A belt drives the last axis of our welding robot, and I need its driven pulley. The belt is HTD 3M, 6 mm wide. The motor's pulley has 20 teeth, and this shaft should turn at a third of its speed.

Take the belt's middle as z = 0, outward positive. The shaft is 8.004 mm with a 2 × 2 × 6 key; it ends at z = 2.55 and has an M3 thread for an end screw, whose button head is 1.65 high, with a washer 12 across and 1 thick. On the inner side a loose sheet flange already guides the belt, and its face is at z = -3.74. Outside, a cover leaves room to z = 5.45 and radius 32.5; within radius 19 it is hollow to z = 10.25.

Peak torque is 2 N m, and it reverses all day, so nothing may work loose on the shaft. The space is dry. 400 a year.

A third of the speed means 60 teeth, so the pulley is 56.5 mm across its teeth. It turns with the wrist's fast motor, so aluminium 6061-T6 keeps its inertia low. It is turned, then the grooves are milled and the keyway broached.

The belt face is 7.5 mm for a 6 mm belt. The inner side has its flange already, so the pulley needs only the outer one: 1 mm thick and 2.5 high. It ends at z = 4.75 and radius 30.8, inside the cover's room.

Reversing torque would hammer a loose hub, so the bore is 0.02 under the shaft and is pressed on over the key. At 2 N m the key's flank bears 500 N on 3.2 mm², about 160 MPa, even without the press fit's help. A 13 mm recess, 2 deep, sinks the washer and lets the end screw clamp the hub, not the shaft's end. The screw's head ends at z = 5.4, in the cover's hollow, with 4.85 to spare.

CAD program (FreeCAD, mm):

```python
"""Twist pulley."""

import math
import FreeCAD as App
import Part
from FreeCAD import Vector

SNUG = 0.002
BELT_PITCH = 3
PULLEY_FACE = 7.5
GROOVE = 2
GROOVE_DEPTH = 1.25
PITCH_LINE = 0.38
FLANGE_SHEET = 0.76
FLANGE_RISE = 2.5
PULLEY_SPACER = 1
BELTS = {"bend": (46, 40, 276, 11.6, -92.5), "twist": (20, 60, 309, 11, -102.75)}


def broken(profile):
    """A half section (r, z), with the corners that carry a third number chamfered by it."""
    points = []
    for k, (r, z, *edge) in enumerate(profile):
        for other in (profile[k - 1], profile[(k + 1) % len(profile)]) if edge else ():
            step = edge[0] / math.dist((r, z), other[:2])
            points.append((r + (other[0] - r) * step, z + (other[1] - z) * step))
        points += [] if edge else [(r, z)]
    return points


def section(profile):
    points = [Vector(r, 0, z) for r, z in broken(profile)]
    return Part.Face(Part.makePolygon(points + points[:1]))


def keyway(bore_d, width, low, high):
    """DIN 6885 keyway on +x."""
    return Part.makeBox(keyway_top(bore_d, width), width, high - low, Vector(0, -width / 2, low))


def keyway_top(bore_d, width):
    return bore_d / 2 + {2: 1, 3: 1.4, 4: 1.8, 5: 2.3, 6: 2.8}[width]


def pulley_radius(teeth):
    return teeth * BELT_PITCH / math.tau - PITCH_LINE


def grooves(teeth, low, high):
    half = GROOVE / 2
    inner = pulley_radius(teeth) - GROOVE_DEPTH + half
    outer = inner + 2
    a, b = Vector(inner, half, low), Vector(inner, -half, low)
    c, d = Vector(outer, -half, low), Vector(outer, half, low)
    wire = Part.Wire([
        Part.Arc(a, Vector(inner - half, 0, low), b).toShape(),
        Part.makeLine(b, c),
        Part.makeLine(c, d),
        Part.makeLine(d, a),
    ])
    groove = Part.Face(wire).extrude(Vector(0, 0, high - low))
    return [groove.rotated(Vector(0, 0, 0), Vector(0, 0, 1), 360 * k / teeth) for k in range(teeth)]


HALF_FACE = PULLEY_FACE / 2


def flanged(teeth, seat):
    r = pulley_radius(teeth)
    return [(r, seat), (r, HALF_FACE), (r + FLANGE_RISE, HALF_FACE), (r + FLANGE_RISE, HALF_FACE + 1)]


TWIST_NOSE = BELTS["twist"][4] - BELTS["bend"][4] + HALF_FACE + 1
TWIST_BACK = TWIST_NOSE + PULLEY_SPACER + FLANGE_SHEET
TWIST_RECESS = HALF_FACE - 1
PULLEY_BORE = 4 + SNUG - 0.01
TWIST_PULLEY = [(PULLEY_BORE, TWIST_BACK, 0.2), *flanged(BELTS["twist"][1], TWIST_BACK), (6.5, HALF_FACE + 1, 0.3), (6.5, TWIST_RECESS), (PULLEY_BORE, TWIST_RECESS)]

pulley = section(TWIST_PULLEY).revolve(Vector(0, 0, 0), Vector(0, 0, 1), 360)
pulley = pulley.cut(grooves(BELTS["twist"][1], -HALF_FACE, HALF_FACE))
pulley = pulley.cut(keyway(8, 2, TWIST_NOSE, HALF_FACE))

result = pulley.removeSplitter()
Part.show(result)
```
